Please design the standard nozzle for our hotend. It lays a 0.4 mm line of PLA or PETG at up to 230 °C.

It screws into an aluminium block with an M6 x 1 thread right through. Inside, 4.8 mm above the block's underside, it meets the flat end of a steel tube with a 2 mm bore and a 4.6 mm face. The two faces must seal against melt pushed with 50 N, so nothing else may stop the nozzle first. The tip should reach at least 7 mm below the block, to keep the block away from the print. Users change it hot with an ordinary spanner. Besides the 5,000 fitted each year, spares will be sold, so it should be cheap.

Brass conducts heat down to the tip and is quick to machine, so the nozzle is turned from C360 bar and its hexagon milled. It wears faster than steel, which is acceptable for a cheap spare.

The total length is 13 mm, which puts the tip 8.2 mm below the block. The M6 thread is 6.5 mm long, more than the 4.8 mm it needs. Below it comes a relief, 4.6 mm across and 1.5 mm long, and then the hexagon. That leaves 3.2 mm between hexagon and block, so the upper end face always seats first. This face is 4.6 mm across, like its mate.

The hexagon is 7 mm across flats and 3 mm high, for a common spanner. The tip tapers from 6 to 1 mm.

A 2 mm bore continues the tube's, so the melt meets no step. The drill's point leads it into the 0.4 mm orifice, which is only 0.8 mm long to keep the back pressure low.

The model, in CadQuery:

```python
"""Nozzle. Origin at the tip, Z up toward the thread; the block's underside lies at z = 8.2."""

from math import cos, pi, radians, tan
import cadquery as cq

M6 = 6
BORE = 2
NOZZLE_AF = 7
TIP_D = 1
CONE_D = 6
CONE_H = 2
HEX_H = 3
UNDERCUT_D, UNDERCUT_L, NOZZLE_THREAD, ORIFICE, LAND = 4.6, 1.5, 6.5, 0.4, 0.8
NOZZLE_L = CONE_H + HEX_H + UNDERCUT_L + NOZZLE_THREAD


def turned(*profile):
    """A solid of revolution about Z through (diameter, z) points."""
    points = [(d / 2, z) for d, z in profile]
    return cq.Workplane("XZ").polyline(points).close().revolve(360, (0, 0), (0, 1))


def drilled(d, depth):
    """A blind hole down from z = 0, ending in the drill's point."""
    return turned((0, 0), (d, 0), (d, -depth), (0, -depth - d / 2 / tan(radians(59))))


HEX_TOP, HEX_ACROSS = CONE_H + HEX_H, NOZZLE_AF / cos(pi / 6)
NOZZLE_TIP = [(TIP_D, 0), (CONE_D, CONE_H), (NOZZLE_AF, CONE_H), (HEX_ACROSS + 0.2, CONE_H + 0.4), (HEX_ACROSS + 0.2, HEX_TOP)]

hexagon = cq.Workplane("XY").polygon(6, HEX_ACROSS).extrude(NOZZLE_L)

result = (
    turned((ORIFICE, 0), *NOZZLE_TIP, (UNDERCUT_D, HEX_TOP), (UNDERCUT_D, HEX_TOP + UNDERCUT_L), (M6, HEX_TOP + UNDERCUT_L),
           (M6, NOZZLE_L - 0.7), (M6 - 1.4, NOZZLE_L), (ORIFICE, NOZZLE_L))
    .intersect(hexagon)
    .cut(drilled(BORE, NOZZLE_L - LAND - 0.5).translate((0, 0, NOZZLE_L)))
)
```
